On a car's spring height adjuster, a large collar carrying the spring runs on an M62 × 2 sleeve. This second collar is tightened against the back of it to fix the height, and once jammed it can take the whole spring load of 8.5 kN. The sleeve ends in a foot 76 mm across; its thread stops 4 mm short of that foot, and the collar may have to work only 1 mm from it. Owners turn it with a hook spanner, at about 30 Nm, in a space 135 mm in diameter. It should be light and stand road salt. Build rate: 4,000 a year.

The worst place is right beside the foot, where the last 3 mm of the collar hangs over plain sleeve. An 8 mm collar then has 5 mm on the thread, 4.5 after its chamfer. The shear stress is about 8,500 / (π × 60 × 2.25) = 20 MPa, so aluminium 6061-T6 will do and saves weight.

The rim is 84 mm, wider than the foot, so the spanner can reach it. Eight notches, 10 mm wide and 4.5 mm deep, mean that one is always near to hand, and they leave 6.5 mm of metal outside the thread. At 30 Nm the spanner presses with some 750 N on 4.5 × 8 mm, about 21 MPa. Their inner corners have a 1.5 mm radius, which suits a milling cutter and avoids a sharp notch.

It is turned, threaded, milled and anodised.

The model, in FreeCAD:

```python
"""Lock collar."""

import FreeCAD as App
import Part
from FreeCAD import Vector

COLLAR_NOTCHES = 8
LOCK_D = 84
LOCK_T = 8
ADJUSTER_D = 62
HOOK_W, HOOK_DEPTH, HOOK_R = 10, 4.5, 1.5  # notches for a hook spanner in the lock collar, and in the sleeve's foot to hold that still


def notches(body, d, width, depth, count, height, corner):
    """Cuts evenly spaced notches into a rim."""
    notch = Part.makeBox(2 * depth, width, height, Vector(d / 2 - depth, -width / 2, 0))
    upright = [e for e in notch.Edges if abs(e.tangentAt(e.FirstParameter).z) > 0.99]
    notch = notch.makeFillet(corner, upright)
    cuts = [
        notch.rotated(Vector(0, 0, 0), Vector(0, 0, 1), i * 360 / count)
        for i in range(count)
    ]
    for cut in cuts:
        body = body.cut(cut)
    return body


d = LOCK_D
thread_d = ADJUSTER_D
height = LOCK_T
count = COLLAR_NOTCHES
width = HOOK_W
depth = HOOK_DEPTH
corner = HOOK_R

nut = Part.makeCylinder(d / 2, height).cut(Part.makeCylinder(thread_d / 2, height))
nut = nut.makeChamfer(0.5, [e for e in nut.Edges if isinstance(e.Curve, Part.Circle)])
nut = notches(nut, d, width, depth, count, height, corner)

result = nut
Part.show(result)
```
